An exoskeleton's shoulder plate is bolted to its stand's frame with a gap of 23 mm between the two, and this part fills the gap and carries the load across. Take the centre of the bolt pattern as datum. Four M8 screws on an 80 mm square run from the frame through to threads in the shoulder plate. Two 6 mm dowels lie at centre height, 35 mm to the right and 40 mm to the left. A beam rests 62 mm above centre and is held by one M8 screw from above, 8 mm to the left and midway in the gap, with 14 mm of thread. To the right, a bearing cover begins at 57 mm. The wearer can put 80 N m on the joint, about any axis. Two are needed a year.

This is a spacer that must not let the joint rock, so it should bear on both plates well outside the screws. I mill it from 6061 plate, 23 mm thick, 100 mm wide and 114 high. On the right it ends 50 mm from centre, 7 mm short of the bearing cover. Its top is the beam's seat.

The screws pass through 9 mm clearance holes. A tilting moment of 80 N m over the 80 mm square is 1 kN on a pair of screws, little for M8. Turning in the plane of the plates goes to the dowels: 80 / 0.075 = 1.07 kN, or 38 MPa in a 6 mm pin. Their holes run right through, so that one pair of pins locates all three pieces.

The middle carries nothing, so a 50 x 64 mm window takes out about 190 g. It stops 32 mm under the top face, which leaves solid metal round the beam's thread.

The part in FreeCAD (millimetres):

```python
"""Support block.

Drawn about the shoulder's centre: the middle of the bolt pattern is at x 85, z 10.
x runs to the left, y toward the frame and z up.
"""

from math import radians, tan

import FreeCAD as App
import Part
from FreeCAD import Vector

PITCH = {2.5: 0.45, 3: 0.5, 4: 0.7, 5: 0.8, 6: 1, 8: 1.25, 10: 1.5, 12: 1.75}
CLEARANCE = {2.5: 2.9, 3: 3.4, 4: 4.5, 5: 5.5, 6: 6.6, 8: 9, 10: 11}
DRILL_POINT = tan(radians(20)) / 2  # height of a 140 degree point, a mm of diameter
PLATE_T = 12
FRAME_Y = (206, 480)
SUPPORT_X, SUPPORT_Z, SUPPORT_BOLTS = (35, 135), (-42, 72), (85, 10, 40)  # middle x, middle z, half the square
BEAM_X, BEAM_Z = (73, 113), (72, 108)
REAR_Y = (165, 183)
Y = Vector(0, 1, 0)
Z = Vector(0, 0, 1)

BOTH = (-1, 1)
# screws: under the head; dowels: at their middle
SUPPORT_SCREWS = [Vector(SUPPORT_BOLTS[0] + s * SUPPORT_BOLTS[2], FRAME_Y[0] + PLATE_T, SUPPORT_BOLTS[1] + t * SUPPORT_BOLTS[2]) for s in BOTH for t in BOTH]
SUPPORT_DOWELS = [Vector(x, (REAR_Y[1] + FRAME_Y[0]) / 2, SUPPORT_BOLTS[1]) for x in (50, 125)]
BEAM_SCREW = Vector(sum(BEAM_X) / 2, (REAR_Y[1] + FRAME_Y[0]) / 2, BEAM_Z[1] - 10)


def clear(d, length, place):
    """Clearance hole."""
    return Part.makeCylinder(CLEARANCE[d] / 2, length + 1, place, -Y)


def tap(d, length, place):
    """Blind tapped hole."""
    pitch = PITCH[d]
    core = round(d - pitch + 0.01, 1)
    thread_end = length + 2 * pitch
    core_end = length + 5 * pitch
    return [
        Part.makeCylinder(d / 2, thread_end, place, -Z),
        Part.makeCylinder(core / 2, core_end - thread_end, place - Z * thread_end, -Z),
        Part.makeCone(core / 2, 0, core * DRILL_POINT, place - Z * core_end, -Z),
    ]


def ream(d, length, place):
    """Dowel hole, on both sides of the joint."""
    half = length / 2 + 1
    return Part.makeCylinder(d / 2, 2 * half, place - Y * half, Y)


def panel(x, z, r):
    """A block from x[0] to x[1] and z[0] to z[1], as thick as the support, with rounded corners."""
    box = Part.makeBox(x[1] - x[0], FRAME_Y[0] - REAR_Y[1], z[1] - z[0], Vector(x[0], REAR_Y[1], z[0]))
    return box.makeFillet(r, [e for e in box.Edges if e.BoundBox.YLength > 1])


block = panel(SUPPORT_X, SUPPORT_Z, 4)
block = block.cut(panel((62, 112), (-24, 40), 10))
for place in SUPPORT_SCREWS:
    block = block.cut(clear(8, 50, place))
for place in SUPPORT_DOWELS:
    block = block.cut(ream(6, 36, place))
for tool in tap(8, 40, BEAM_SCREW):
    block = block.cut(tool)

result = block.removeSplitter()
Part.show(result)
```
